Three hydraulic legs and a ball joint meet in this piece; their axes must all cross at the ball's centre, which is the datum (z up). One per support, three a year.

Pivot bushes have a 35 mm bore with a mouth radius of 2.5 mm toward the centre. Along y, on each side, one bush lies from 46 to 64 mm and a second, of another leg, from 64 to 82 mm. Along x there is one on each side, from 78 to 96 mm. A washer with an M8 screw closes each y end.

Each leg pushes with up to 49.9 kN; the two on the y axis stand 55° apart, each with one near and one far bush.

The ball's bronze seats are 70 mm across and reach from z = −34 to 20. A retainer, 128 × 91 mm, lies on top with four M10 screws at (±52, ±30). The seats need grease from outside, at z = −8, and rain must drain.

A pivot axis that missed the ball's centre would load the hub with a moment, so seat and journals are cut from one block of 42CrMo4. Each opposite pair of trunnions is ground in line.

The y trunnions are the critical ones, as each carries two bushes. At full push a near bush carries 28 kN at a lever of 10 mm, a far one 22 kN at 28 mm. Even if the legs were parallel that is 900 Nm, about 215 MPa in 34.94 mm. The roots have a radius of 2.3 mm, which the bushes' 2.5 mm mouths clear.

The body is 155.6 × 91.6 mm and stands 0.2 mm back from the bushes next to it. That leaves 10.8 mm of wall beside the 70 mm seat, and 10 mm of floor under it with an 8 mm drain.

Grease enters through one x trunnion: an M10 × 1 thread in its free end and a drilling at z = −8 to the seat. Nickel plating protects the journals.

The model, in FreeCAD:

```python
"""Hub."""

import math
import FreeCAD as App
import Part
from FreeCAD import Vector

# diameter, pitch, core
M8 = (8, 1.25, 6.8)
M10 = (10, 1.5, 8.5)
M10F = (10, 1, 9)
DRILL_POINT, POINTED_DRILLS = 140, 25  # wider drills are flat-bottomed
LEAD_IN = 0.8
UP, DOWN = Vector(0, 0, 1), Vector(0, 0, -1)
MINUS_X = Vector(-1, 0, 0)


def holes(spots, way, wall):
    """Like holes that enter at spots and run along way."""
    points = [Vector(0, 0, 0)] + [Vector(x, 0, z) for x, z in wall] + [Vector(0, 0, 0)]
    cutter = Part.Face(Part.makePolygon(points)).revolve(Vector(0, 0, 0), Vector(0, 0, 1), 360)
    turn = App.Rotation(Vector(0, 0, 1), way)
    return [cutter.transformed(App.Placement(spot, turn).toMatrix()) for spot in spots]


def drilled(spots, way, d, depth):
    return holes(spots, way, [(d / 2, 0), (d / 2, depth), (0, depth + point_length(d))])


def tapped(spots, way, thread, thread_depth, depth=None):
    d, pitch, core = thread
    depth = depth or math.ceil(thread_depth + 3 * pitch)
    return holes(spots, way, [(d / 2, 0), (d / 2, thread_depth), (core / 2, thread_depth),
                              (core / 2, depth), (0, depth + point_length(core))])


def fitted(spots, way, d, depth):
    """H7, flat-bottomed or through, with a lead-in."""
    r = d / 2
    return holes(spots, way, [(r + LEAD_IN, 0), (r, LEAD_IN), (r, depth), (0, depth)])


def point_length(d):
    return d / 2 / math.tan(math.radians(DRILL_POINT / 2)) if d <= POINTED_DRILLS else 0


PIVOT_PLAY = 0.06  # of the journals in their bushes; plating leaves 0.03
FLANGE, END_PLAY = 2, 0.4
TRUNNION = 35
TRUNNION_ROOT = 2.3
HUB_X, HUB_Y, HUB_Z, HUB_DRAIN, GREASE_WAY_Z = 78, 46, (-44, 20), 8, -8
CHEEK_T = 16
INNER_CHEEK = HUB_Y + FLANGE
OUTER_CHEEK = INNER_CHEEK + CHEEK_T + FLANGE
ELBOW_T = 20
ELBOW_IN = HUB_X + FLANGE
FRONT_TRUNNION, SIDE_TRUNNION = OUTER_CHEEK + CHEEK_T + 0.5, ELBOW_IN + ELBOW_T
SEAT_D = 70
SEAT_DEPTH = 34
BALL_SCREWS = [Vector(x, y, HUB_Z[1]) for x in (-52, 52) for y in (-30, 30)]
HUB_FACES, HUB_FLOOR = (HUB_X - END_PLAY / 2, HUB_Y - END_PLAY / 2), -HUB_Z[0] - SEAT_DEPTH
GREASE_PORT = Vector(SIDE_TRUNNION, 0, GREASE_WAY_Z)
HUB_HOLES = [
    *fitted([Vector(0, 0, HUB_Z[1])], DOWN, SEAT_D, HUB_Z[1] + SEAT_DEPTH),
    *tapped(BALL_SCREWS, DOWN, M10, 20),
    *tapped([Vector(0, -FRONT_TRUNNION, 0)], Vector(0, 1, 0), M8, 16),
    *tapped([Vector(0, FRONT_TRUNNION, 0)], Vector(0, -1, 0), M8, 16),
    *tapped([GREASE_PORT], MINUS_X, M10F, 8, SIDE_TRUNNION - SEAT_D / 2 + 1),
    *drilled([Vector(0, 0, HUB_Z[0])], UP, HUB_DRAIN, HUB_FLOOR),
]

part = Part.makeBox(2 * HUB_FACES[0], 2 * HUB_FACES[1], HUB_Z[1] - HUB_Z[0],
                    Vector(-HUB_FACES[0], -HUB_FACES[1], HUB_Z[0]))
front = Part.makeCylinder((TRUNNION - PIVOT_PLAY) / 2, 2 * FRONT_TRUNNION,
                          Vector(0, -FRONT_TRUNNION, 0), Vector(0, 1, 0))
side = Part.makeCylinder((TRUNNION - PIVOT_PLAY) / 2, 2 * SIDE_TRUNNION,
                         Vector(-SIDE_TRUNNION, 0, 0), Vector(1, 0, 0))
part = part.fuse([front, side]).removeSplitter()

ends = [e for e in part.Edges if isinstance(e.Curve, Part.Circle) and e.Curve.Center.Length > HUB_X + 1]
part = part.makeChamfer(LEAD_IN, ends)
roots = [e for e in part.Edges if isinstance(e.Curve, Part.Circle) and e.Curve.Center.Length < HUB_X]
part = part.makeFillet(TRUNNION_ROOT, roots)

for cutter in HUB_HOLES:
    part = part.cut(cutter)

result = part
Part.show(result)
```
